This is the body of a hand syringe for glycol brake fluid. Positions run from the plunger's sealing crest when home, positive toward the open end.

- Plunger: a springy plastic lip 19.35 mm across, which seals when squeezed by 0.1 to 0.3 mm on diameter from 0 to 70 mm. Its ribs are 18.7 mm across. Its face, a 3° cone of 6.8 mm radius with the apex at -0.9 mm, must land on the front wall.
- A light catch for the lip beyond 77 mm, which a firm pull overrides.
- Outlet: male Luer slip, 6%, ISO 80369-7, for a 3 x 6 mm hose. Held level, scale up, the syringe keeps bubbles back.
- Scale: 20 ml in 1 ml steps, within 4%, fluid visible, proof against the fluid.
- Two fingers hold it against a 100 N thumb; inside pressure reaches 3.5 bar.
- The thumb disc's underside is at 104.2 mm; leave 12 mm for fingers.
- Tray: 40 x 30 mm across.
- 200,000 a year.

The lip's narrow squeeze range rules the bore. Ordinary draft of half a degree would widen it by 1.2 mm over the scale, so I make it 19.1 mm at the front and only 0.04 mm wider at the mouth. Clear polypropylene is moulded round a polished side core that is pulled before the mould opens.

The catch is a bead 0.03 mm high, 82.6 mm from the zero tick, low enough for the warm wall to pass the core. A 2 mm lead-in admits the lip.

The wall is 0.95 mm, or 0.85 mm under a tick: 0.35 x 9.55 / 0.85 = 3.9 MPa. The front wall is 1.2 mm and has the plunger's 3° cone.

The nozzle sits 6.5 mm off the axis, opposite the scale, so bubbles float above it. Ticks are engraved 0.1 mm deep, 3.49 mm apart, near the top where the mould half draws clear.

The flange is 35 x 24 mm and 2.2 mm thick at the parting, and leaves 13 mm for fingers.

The model, in FreeCAD:

```python
"""Barrel. Its axis is X, toward the open end. X = 0 is the bore's front corner; the brief's datum, the lip's crest when home, is at X = 0.4."""

import FreeCAD as App
import Part
from FreeCAD import Vector
from math import acos, atan2, cos, pi, radians, sin, sqrt, tan

BARREL_D, BORE, MOUTH_X = 21, 19.1, 91.5
REAR_D = 21.1  # the tube widens slightly toward the flange
FLARE_X, FLARE_D = 89, 23  # a short cone blends it into the flange
BORE_TAPER = 0.04  # the bore widens only this much to the mouth, so the lip seals over the whole stroke
FRONT_WALL, FRONT_CONE, BORE_CORNER = 1.2, 3, 0.25  # the plunger's face has the same cone
FLANGE_L, FLANGE_W, FLANGE_END, FLANGE_T, FLANGE_CORNER = 35, 24, 16, 2.2, 3
BEAD_X = 83  # a ring that catches the lip past the scale, with three times its sliding force
BEAD_H = 0.03  # no more than the warm wall gives while the core is pulled from the shut mould
BEAD_CATCH, BEAD_LAND, BEAD_W = 0.05, 0.5, 1.5  # a crisp shoulder toward the bore, a long ramp toward the mouth
LEAD_IN_L, LEAD_IN_H = 2, 0.3  # eases the lip into the mouth
LUER_D, LUER_TAPER = 4, 0.06  # male Luer slip, ISO 80369-7
LUER_BORE = 2
NOZZLE_X = -12.5
NOZZLE_DROP = 6.5  # off the axis, opposite the scale
CAPACITY, LONG_TICK_EVERY = 20, 5  # ml
TICK_PITCH = 1000 / (pi * BORE**2 / 4)  # 1 ml
TICK_R, TICK_DEPTH, TICK_ARC = 0.2, 0.1, 33
BLEND = 0.3  # on moulded edges and roots
LIP_X = 0.4
DRAFT = 0.6


def slope(degrees):
    return tan(radians(degrees))


APEX_X = -BORE / 2 * slope(FRONT_CONE)


def corner_arc(before, corner, after, radius):
    a = (before - corner).normalize()
    b = (after - corner).normalize()
    half = a.getAngle(b) / 2
    reach = radius / tan(half)
    middle = corner + (a + b).normalize() * (radius / sin(half) - radius)
    return Part.Arc(corner + a * reach, middle, corner + b * reach)


def flange_half(middle):
    y, z, top = FLANGE_L / 2, FLANGE_END / 2, FLANGE_W / 2
    # Centres of the long arc and of the corner arc
    arc_r = (y**2 + (top - z) ** 2) / (2 * (top - z))
    arc_z = top - arc_r
    corner_y = y - FLANGE_CORNER
    corner_z = arc_z + sqrt((arc_r - FLANGE_CORNER) ** 2 - corner_y**2)
    # The corner arc runs from the drafted end to the long arc
    lean = radians(DRAFT)
    start = lean - acos(cos(lean) - corner_z * sin(lean) / FLANGE_CORNER)
    end = atan2(corner_z - arc_z, corner_y)
    (y1, z1), (y2, z2), (y3, z3) = [
        (corner_y + FLANGE_CORNER * cos(a), corner_z + FLANGE_CORNER * sin(a))
        for a in (start, (start + end) / 2, end)
    ]
    narrow = FLANGE_T / 2 - FLANGE_W * slope(DRAFT)
    wedge = Part.Face(Part.makePolygon([
        Vector(middle - FLANGE_T / 2, -FLANGE_L, 0),
        Vector(middle + FLANGE_T / 2, -FLANGE_L, 0),
        Vector(middle + narrow, -FLANGE_L, FLANGE_W),
        Vector(middle - narrow, -FLANGE_L, FLANGE_W),
        Vector(middle - FLANGE_T / 2, -FLANGE_L, 0),
    ])).extrude(Vector(0, 2 * FLANGE_L, 0))
    x = middle - FLANGE_T
    outline = Part.Wire([
        Part.LineSegment(Vector(x, y, 0), Vector(x, y1, z1)).toShape(),
        Part.Arc(Vector(x, y1, z1), Vector(x, y2, z2), Vector(x, y3, z3)).toShape(),
        Part.Arc(Vector(x, y3, z3), Vector(x, 0, top), Vector(x, -y3, z3)).toShape(),
        Part.Arc(Vector(x, -y3, z3), Vector(x, -y2, z2), Vector(x, -y1, z1)).toShape(),
        Part.LineSegment(Vector(x, -y1, z1), Vector(x, -y, 0)).toShape(),
        Part.LineSegment(Vector(x, -y, 0), Vector(x, y, 0)).toShape(),
    ])
    half = Part.Face(outline).extrude(Vector(2 * FLANGE_T, 0, 0)).common(wedge)
    rims = [
        e for e in half.Edges
        if abs(e.CenterOfMass.x - middle) > BLEND and e.CenterOfMass.z > BLEND
    ]
    return half.makeFillet(BLEND, rims)


def barrel_outside():
    r, front, middle = BARREL_D / 2, APEX_X - FRONT_WALL, MOUTH_X - FLANGE_T / 2
    # Finger flange, drafted both ways from the parting
    half = flange_half(middle)
    flange = half.fuse(half.mirror(Vector(0, 0, 0), Vector(0, 0, 1)))
    # Tube and front wall
    tip = Vector(front, 0, 0)
    rear = Vector(middle, 0, FLARE_D / 2)
    flare = Vector(FLARE_X, 0, REAR_D / 2)
    shoulder = Vector(front + r * slope(FRONT_CONE), 0, r)
    flare_arc = corner_arc(rear, flare, shoulder, FRONT_WALL)
    shoulder_arc = corner_arc(flare, shoulder, tip, FRONT_WALL)
    profile = Part.Wire([
        flare_arc.toShape(),
        Part.LineSegment(flare_arc.EndPoint, shoulder_arc.StartPoint).toShape(),
        shoulder_arc.toShape(),
        Part.makePolygon([shoulder_arc.EndPoint, tip, Vector(middle, 0, 0), rear, flare_arc.StartPoint]),
    ])
    tube = (
        Part.Face(profile)
        .revolve(Vector(0, 0, 0), Vector(1, 0, 0), 360)
        .rotated(Vector(0, 0, 0), Vector(1, 0, 0), TICK_ARC / 2)
    )
    # Nozzle
    nozzle = Part.Face(Part.makePolygon([
        Vector(NOZZLE_X, 0, -NOZZLE_DROP),
        Vector(0, 0, -NOZZLE_DROP),
        Vector(0, (LUER_D - NOZZLE_X * LUER_TAPER) / 2, -NOZZLE_DROP),
        Vector(NOZZLE_X, LUER_D / 2, -NOZZLE_DROP),
        Vector(NOZZLE_X, 0, -NOZZLE_DROP),
    ])).revolve(Vector(0, 0, -NOZZLE_DROP), Vector(1, 0, 0), 360)
    # Blend the nozzle's root and tip
    outside = flange.fuse(tube).fuse(nozzle)
    rings = [
        e for e in outside.Edges
        if not e.Degenerated
        and not isinstance(e.Curve, Part.Line)
        and e.CenterOfMass.x < 0
        and abs(e.CenterOfMass.z + NOZZLE_DROP) < LUER_D / 2
    ]
    outside = outside.makeFillet(BLEND, rings)
    # Scale
    ticks = []
    for ml in range(CAPACITY + 1):
        x = LIP_X + ml * TICK_PITCH
        centre = Vector(x, 0, r + (REAR_D / 2 - r) * x / FLARE_X + TICK_R - TICK_DEPTH)
        tick = (
            Part.Face(Part.Wire(Part.makeCircle(TICK_R, centre, Vector(0, 1, 0))))
            .revolve(Vector(0, 0, 0), Vector(-1, 0, 0), TICK_ARC * (1 if ml % LONG_TICK_EVERY else 2))
            .rotated(Vector(0, 0, 0), Vector(1, 0, 0), TICK_ARC)
        )
        ticks.append(tick)
    return outside.cut(ticks)


def barrel_inside():
    crest = BEAD_X + BEAD_CATCH
    steps = [(MOUTH_X, LEAD_IN_H), (MOUTH_X - LEAD_IN_L, 0), (BEAD_X + BEAD_W, 0),
             (crest + BEAD_LAND, -BEAD_H), (crest, -BEAD_H), (BEAD_X, 0), (0, 0)]
    wall = [Vector(x, (BORE + BORE_TAPER * x / MOUTH_X) / 2 + step, 0) for x, step in steps]
    # Bore with its bead and lead-in
    apex = Vector(APEX_X, 0, 0)
    corner = corner_arc(wall[-2], wall[-1], apex, BORE_CORNER)
    profile = Part.Wire([
        corner.toShape(),
        Part.makePolygon([corner.EndPoint, apex, Vector(MOUTH_X, 0, 0), *wall[:-1], corner.StartPoint]),
    ])
    bore = Part.Face(profile).revolve(Vector(0, 0, 0), Vector(1, 0, 0), 360)
    # Passage through the nozzle
    passage = Part.makeCone(
        LUER_BORE / 2, LUER_BORE / 2 - NOZZLE_X * slope(DRAFT), -NOZZLE_X,
        Vector(NOZZLE_X, 0, -NOZZLE_DROP), Vector(1, 0, 0),
    )
    return bore.fuse(passage)


result = barrel_outside().cut(barrel_inside())
Part.show(result)
```
